At the wrist of a waterjet head a reducer turns the cutting nozzle. A ring is needed to seal the reducer's output side against water and garnet. Distances run outward from the reducer flange's outer face.
- Reducer: flange 74 mm across, standing 1 mm out of the arm; fixed body 54 mm across, 11 mm long.
- Flange holes: eight on a 64 mm circle. Every second one holds a screw with a head 5.5 mm across and 3 mm high; the others are free, with M3 threads in the arm behind them.
- Lip seal: 45 x 52 x 4 mm, at 12 to 16 mm, on a turning sleeve.
- Turning flange: 60 mm across, face at 16.5 mm, with a greased groove of 54.3 mm mean diameter, 2.7 mm wide and 3 mm deep. It swings 90 degrees each way at up to 60 rpm.
- IP65.
- 200 a year.

Spray can enter along the turning flange or along the reducer's body, and the ring has to stop both. It is turned from 6061-T6, 78 mm across.

Toward the turning flange it carries a skirt, 1.5 mm thick and 3 mm long. The skirt runs in the greased groove with 0.6 mm on each side, so garnet must pass this labyrinth before it meets the lip seal in its 52 mm seat.

On the reducer's side a 54 mm H7 bore centres the ring on the fixed body, which keeps skirt and seal true to the axis. An O-ring groove in that bore closes the second path. A low rim covers the exposed edge of the reducer's flange and stops 0.3 mm short of the arm, so the ring seats on the flange alone. The rim is bored to 74.5 mm, which clears the flange by 0.25 mm all round: at the flange's own 74 mm it could jam there, or pull the ring off the centre that the H7 bore gives it. That leaves the rim 1.75 mm thick.

Four pockets, 3.5 mm deep, clear the reducer's screw heads. Between them the ring's own M3 screws go through the free holes, their heads sunk 5 mm.

CAD program (FreeCAD, mm):

```python
"""A seal cover.

Z = 0 is its face toward the turning flange, 16 mm out from the reducer flange's outer face, and Z runs back toward the reducer.
Names in _S are places along the same axis, counted from the head's cutting point.
"""

import FreeCAD as App
import Part
from FreeCAD import Vector
import math

CLEAR = {3: 3.4, 4: 4.5, 5: 5.5, 6: 6.6}
COUNTERBORE = {3: 6, 4: 8, 5: 9.5}
LEAD_IN = 0.5
ROUND = 1
LEG_S = 162
SEAL_COVER_D, SEAL_COVER_S, SEAL_COVER_GAP = 78, 145, 0.3
SEAL_COVER_SINK, SEAL_COVER_RELIEF = 5, 3.5  # for its own screws' heads and for the reducer's
SEAL_COVER_GROOVE = (56.3, 2)
SEAL_COVER_SEAL = 8.5
A_SEAL = (45, 52, 4)
SKIRT_D = 54.3
SKIRT_T = 1.5
SKIRT_H = 3
A_GEAR = dict(od=74, flange=7, bolts=(32, 8, 22.5), body=54, depth=26, out_z=19, length=52.5, bore=14, shaft=18,
              out_d=45, pilot=26, out_bolts=(17, 8, 22.5), out_m=3, in_d=27, in_bolts=(10.25, 6, 0), in_z=32.5)
A_GEAR_S = 168
A_GEAR_ROOM_D = 74.5  # the rim's bore, clear of the reducer's flange, so that the body alone centres the ring
A_GEAR_SCREWS, SEAL_COVER_SCREWS = [(A_GEAR["bolts"][0], 4, A_GEAR["bolts"][2] + turn) for turn in (0, 45)]
SEAL_COVER_H = A_GEAR_S - A_GEAR["flange"] - SEAL_COVER_S


def circle_of(pattern, z=0):
    """The places on a bolt circle (radius, number, first angle, and the step if they don't go all round)."""
    radius, count, first, *step = pattern
    step = step[0] if step else 360 / count
    angles = [math.radians(first + k * step) for k in range(count)]
    return [Vector(radius * math.cos(a), radius * math.sin(a), z) for a in angles]


def profile(*points):
    """A section in the XZ plane; for a turned piece, (radius, height) points."""
    corners = [Vector(x, 0, z) for x, z in points]
    return Part.Face(Part.makePolygon(corners + corners[:1]))


def bore(places, d, depth):
    """Holes that go down from each place."""
    return [Part.makeCylinder(d / 2, depth, place, Vector(0, 0, -1)) for place in places]


def groove_points(r, groove, z):
    """Points of a section, going down a bore of radius r: the groove of an O-ring that lies at z."""
    d, width = groove
    return (r, z + width / 2), (d / 2, z + width / 2), (d / 2, z - width / 2), (r, z - width / 2)


def skirt_points(width, z, depth):
    """Points of a section, going outward along a face at z: the labyrinth's skirt, or its groove."""
    inner, outer = (SKIRT_D - width) / 2, (SKIRT_D + width) / 2
    return (inner, z), (inner, z - depth), (outer, z - depth), (outer, z)


r, rim, seal = SEAL_COVER_D / 2, LEG_S - SEAL_COVER_S - SEAL_COVER_GAP, A_SEAL[1] / 2
h, room, body = SEAL_COVER_H, A_GEAR_ROOM_D / 2, A_GEAR["body"] / 2

# It centres on the reducer's body, H7, and seals on it with an O-ring
section = profile(*skirt_points(SKIRT_T, 0, SKIRT_H), (r - ROUND, 0), (r, ROUND), (r, rim), (room, rim), (room, h),
                  (body + LEAD_IN, h), (body, h - LEAD_IN), *groove_points(body, SEAL_COVER_GROOVE, SEAL_COVER_SEAL),
                  (body, A_SEAL[2] + LEAD_IN), (seal, A_SEAL[2] + LEAD_IN), (seal, 0.8))
cover = section.revolve(Vector(0, 0, 0), Vector(0, 0, 1), 360)
cover = cover.cut(bore(circle_of(A_GEAR_SCREWS, h), COUNTERBORE[3], SEAL_COVER_RELIEF))
cover = cover.cut(bore(circle_of(SEAL_COVER_SCREWS, h), CLEAR[3], h))
cover = cover.cut(bore(circle_of(SEAL_COVER_SCREWS, SEAL_COVER_SINK), COUNTERBORE[3], SEAL_COVER_SINK))

result = cover.removeSplitter()
Part.show(result)
```
